Beside the corner posts of a steel cabinet, something must hold the removable panels. Take the post's side face as datum, and heights from the floor.

Four of the six per cabinet serve the side panels. A lock's tongue, 20 mm wide at height 552, turns in behind the stop and ends 8 mm from the post. In front, the panel's folded edge presses on a 10 mm wide foam strip next to the post. Somebody pulling at the panel puts about 150 N on the tongue.

The other two hold a flat 2 mm rear panel with M5 screws, 12.5 mm from the post at heights 180 and 580.

Between sill and top rail, heights 120 to 640 are free. One part should do both jobs. Yearly need: 600.

A flat strip welded to the post by its long edge does both jobs. It is 25 mm wide, so the tongue, which ends 8 mm from the post, overlaps it by 17 mm, and the 10 mm foam fits in front. The weld is a 3 mm fillet along the back, in the 8 mm that the tongue leaves free: a bead in front would lift the foam and the rear panel. Its length of 480 mm, from 140 to 620 mm above the floor, backs the foam along most of the panel and stays clear of sill and rail.

I cut it by laser from 5 mm S235. If 50 mm of its length carries the tongue's 150 N at the far edge, the stress is 150 x 25 / 208 mm³ = 18 MPa. The thickness also gives M5 six threads, enough for a light panel without a nut behind it. The two threads are 400 mm apart on the strip's middle line, tapped in a jig. Behind the side panels they stay empty.

CAD program (FreeCAD, mm):

```python
"""Panel stop. x = 0 is its middle line, 12.5 from the post's side face; y points up, from 380 above the floor; the face at z = 5 looks toward the panel."""

import FreeCAD as App
import Part
from FreeCAD import Vector

STRIP_W = 25
STRIP_T = 5
STRIP_L = 480
STRIP_PITCH = 400
DOWN = Vector(0, 0, -1)


def drill(piece, points, along, tap, depth):
    """Holes from points along a direction. A tapped hole is drawn at its major diameter as deep as depth."""
    return piece.cut([Part.makeCylinder(tap / 2, depth, p, along) for p in points])


STRIP_HOLES = [(0, -STRIP_PITCH / 2), (0, STRIP_PITCH / 2)]
t = STRIP_T
taps = [(5, STRIP_HOLES)]

plate = Part.makeBox(STRIP_W, STRIP_L, t, Vector(-STRIP_W / 2, -STRIP_L / 2, 0))
for size, points in taps:
    plate = drill(plate, [Vector(x, y, t) for x, y in points], DOWN, size, t)

result = plate
Part.show(result)
```
